Spray tank of a crop drone, slung under the hull. Datum: the ground below the hull's centre, x towards the tail.

- 10 litres usable with the nose 3° down.
- Four hanger legs, leaning inward 21°, bolt on (M5) at x ±60, y ±150, z 231.
- Battery tray on top: M5 at x ±80, y ±55, z 229. Its packs, 188 × 148 mm together, slide out at the tail.
- Pump bracket below: M5 at x 29 and 81, y ±40, z 106.
- The pump's suction barb faces the nose at x −17, y 0, z 91.
- Outlet, level switch and drain seal in 13 mm holes.
- A filler neck with a 74 mm flange is welded on at x −162, z 228, on a face leaning 35°.
- Room: x ±205, y ±170, z 60 to 350.
- Landing: 470 N down, 230 N sideways.
- Pesticide, sun; vented.
- 800 a year.

A closed vessel with a pocket and a sump, at 800 a year, suits rotation moulding: one hollow piece without a seam, from a cheap mould. HDPE withstands the pesticides and can be welded to the neck; for the sun it must be a grade with UV stabiliser. The wall is 2.5 mm.

The sides lean 21° to lie flat on the hangers, and the nose leans 35° for the filler. The top has a pocket 160 mm wide, open at the tail, so the packs slide out and rain drains. Below, a sump reaches 32 mm under the floor. The last liquid collects there, level with the pump's inlet, and the three 13 mm holes are in it.

Bolts would leak if they pierced the wall. Instead, 16 brass M5 inserts are melted into blind bosses, each closed behind by 2.5 mm of plastic. Twelve serve hangers, tray and pump; four on the sides are spare. A 3 g landing puts about 118 N down and 58 N sideways on each hanger bolt. With the load's centre at the tank's waist, 43 mm below the bolts, the sideways push adds 16 N down on one side. The worst bolt takes about 146 N in all, which a pull test must confirm. Pocket, side recesses and sump are drafted so the mould opens freely, once the pins that form the eight blind holes in the sides are drawn out: they lie across its opening.

The model, in build123d:

```python
"""Tank."""

import functools
import math
from build123d import *

DOWN = (Align.CENTER, Align.CENTER, Align.MAX)
FLIP = Rot(180, 0, 0)
DRAFT = 1
TANK_FLOOR, TANK_WAIST, TANK_TOP, TANK_HALF_W, TANK_LEAN, TANK_ROUND, TANK_WALL = 106, 188, 263, 167, 21, 14, 2.5
TANK_NOSE, NOSE_LEAN, TANK_EDGE = 190, 35, 6
TANK_RISE = TANK_TOP - TANK_WAIST
SIDE_ROWS = [(92, TANK_FLOOR), (146, 126), (TANK_HALF_W, TANK_WAIST), (TANK_HALF_W - TANK_RISE * math.tan(math.radians(TANK_LEAN)), TANK_TOP)]
NOSE_ROWS = [(112, TANK_FLOOR), (168, 134), (TANK_NOSE, TANK_WAIST), (TANK_NOSE - TANK_RISE * math.tan(math.radians(NOSE_LEAN)), TANK_TOP)]
TAIL_ROWS = [(112, TANK_FLOOR), (158, 136), (176, TANK_WAIST), (163, 234), (110, TANK_TOP)]
CHEEK_ROWS = {28: [(110, TANK_FLOOR), (157, 138), (180, TANK_WAIST), (166, 238), (138, TANK_TOP)], 56: [(116, TANK_FLOOR), (168, 131), (190, TANK_WAIST), (167, TANK_TOP)]}
PANEL_L, PANEL_Y, PANEL_TOP = 76, 143, 172
POCKET_X, POCKET_W, POCKET_Z = -100, 160, 229  # the packs' pocket runs from here out through the tail, where it drains
SUMP_X, SUMP_L, SUMP_W, SUMP_Z, SUMP_PORT_Z = -68, 48, 44, 74, 91
PORT_HOLE = 13
FILLER_UP = 49
FILLER_HOLE = 52
ANCHOR_D = 10
ANCHOR_L = 12
ANCHOR_SUMP = 1
HANGER_X = 60
HANGER_BOLT_UP = 46
SPARE_INSERT_UP = 17
TRAY_SCREW = (80, 55)
PUMP_X = 45
BRACKET_SCREW = (26, 40)
BRACKET_X = PUMP_X + 10  # middle of the pump bracket's screws


def corners(x, y):
    return [(x, y), (-x, y), (-x, -y), (x, -y)]


def slope(height, angle=DRAFT):
    return height * math.tan(math.radians(angle))


TANK_SIDES = [Rot(0, 0, turn) * Pos(0, -TANK_HALF_W, TANK_WAIST) * Rot(90 - TANK_LEAN, 0, 0) for turn in (0, 180)]
HANGER_FACES = [side * Pos(x, 0, 0) for side in TANK_SIDES for x in (-HANGER_X, HANGER_X)]
FILLER = Pos(-TANK_NOSE, 0, TANK_WAIST) * Rot(0, NOSE_LEAN - 90, 0) * Pos(FILLER_UP, 0, 0)
SIDE_INSERTS = [face * Pos(0, up, 0) for up in (HANGER_BOLT_UP, SPARE_INSERT_UP) for face in HANGER_FACES]
TRAY_INSERTS = [Pos(x, y, POCKET_Z) for x, y in corners(*TRAY_SCREW)]
PUMP_INSERTS = [Pos(BRACKET_X + x, y, TANK_FLOOR) * FLIP for x, y in corners(*BRACKET_SCREW)]
PORTS = [Pos(SUMP_X, 0, SUMP_PORT_Z) * Rot(0, 0, turn) * Pos(SUMP_L / 2 + slope(SUMP_PORT_Z - SUMP_Z), 0, 0) * Rot(0, 90, 0) for turn in (0, 180)] + [Pos(SUMP_X, 0, SUMP_Z) * FLIP]


def tub(length, width, height, corner, edge, draft):
    """A drafted block that widens upward from z = 0, round on all its lower edges."""
    with BuildPart() as block:
        with BuildSketch():
            RectangleRounded(length, width, corner)
        with BuildSketch(Plane.XY.offset(height)):
            RectangleRounded(length + 2 * slope(height, draft), width + 2 * slope(height, draft), corner + slope(height, draft))
        loft()
        fillet(block.edges().group_by(Axis.Z)[0], edge)
    return block.part


@functools.cache
def tank_form(depth=0):
    """The tank as one solid, depth under its skin: facets from six directions, rounded all over."""
    views = [(90, SIDE_ROWS, SIDE_ROWS), (0, TAIL_ROWS, NOSE_ROWS), *[(way * angle, rows, rows) for angle, rows in CHEEK_ROWS.items() for way in (1, -1)]]
    pocket = tub(2 * (TANK_NOSE + depth), POCKET_W + 2 * depth, TANK_RISE, 8 + depth, 4 + depth, 2)
    panel = tub(PANEL_L + 2 * depth, 80 + 2 * depth, TANK_RISE, 8 + depth, 5 + depth, 3)
    sump = tub(SUMP_L - 2 * depth, SUMP_W - 2 * depth, 45, 12 - depth, 6 - depth, DRAFT)
    with BuildPart() as form:
        for k, (angle, ahead, behind) in enumerate(views):
            with BuildSketch(Plane.XZ.rotated((0, 0, angle))):
                Polygon(*ahead, *[(-r, z) for r, z in behind[::-1]], align=None)
                offset(amount=-TANK_ROUND, kind=Kind.INTERSECTION)
            extrude(amount=2 * TANK_NOSE, both=True, mode=Mode.INTERSECT if k else Mode.ADD)
        offset(amount=TANK_ROUND - depth)
        with Locations((SUMP_X, 0, SUMP_Z + depth)):
            add(sump)
        fillet(form.edges().filter_by(lambda edge: all(abs(v.Z - TANK_FLOOR - depth) < 0.01 and abs(v.X - SUMP_X) < SUMP_L / 2 + 1 and abs(v.Y) < SUMP_W / 2 + 1 for v in edge.vertices())), 3 + depth)
        with Locations((POCKET_X + TANK_NOSE, 0, POCKET_Z - depth)):
            add(pocket, mode=Mode.SUBTRACT)
        fillet(form.edges(Select.NEW), TANK_EDGE - depth)
        with Locations(*[Pos(0, way * (PANEL_Y + 40), PANEL_TOP + depth) * FLIP for way in (1, -1)]):
            add(panel, mode=Mode.SUBTRACT)
        fillet(form.edges(Select.NEW), TANK_EDGE - depth)
    return form.part


TANK_HOLES = [(PORT_HOLE, PORTS), (FILLER_HOLE, [FILLER])]
TANK_INSERTS = SIDE_INSERTS + PUMP_INSERTS + TRAY_INSERTS


def insert_shank(cover=0, length=ANCHOR_L + ANCHOR_SUMP):
    """An insert's blind hole under the tank's skin, with a cover of plastic round it."""
    with BuildPart() as shank:
        Cylinder(ANCHOR_D / 2 + cover, length + cover, align=DOWN)
        fillet(shank.edges().sort_by(Axis.Z)[0], 1 + cover)
    return shank.part


skin, room, boss, shank = tank_form(), tank_form(TANK_WALL), insert_shank(TANK_WALL), insert_shank()
with BuildPart() as tank:
    add(skin)
    add(room, mode=Mode.SUBTRACT)
    with Locations(*TANK_INSERTS):
        add(boss)
        add(shank, mode=Mode.SUBTRACT)
    for diameter, places in TANK_HOLES:
        with Locations(*places):
            Cylinder(diameter / 2, 3 * TANK_WALL, mode=Mode.SUBTRACT)

result = tank.part
```
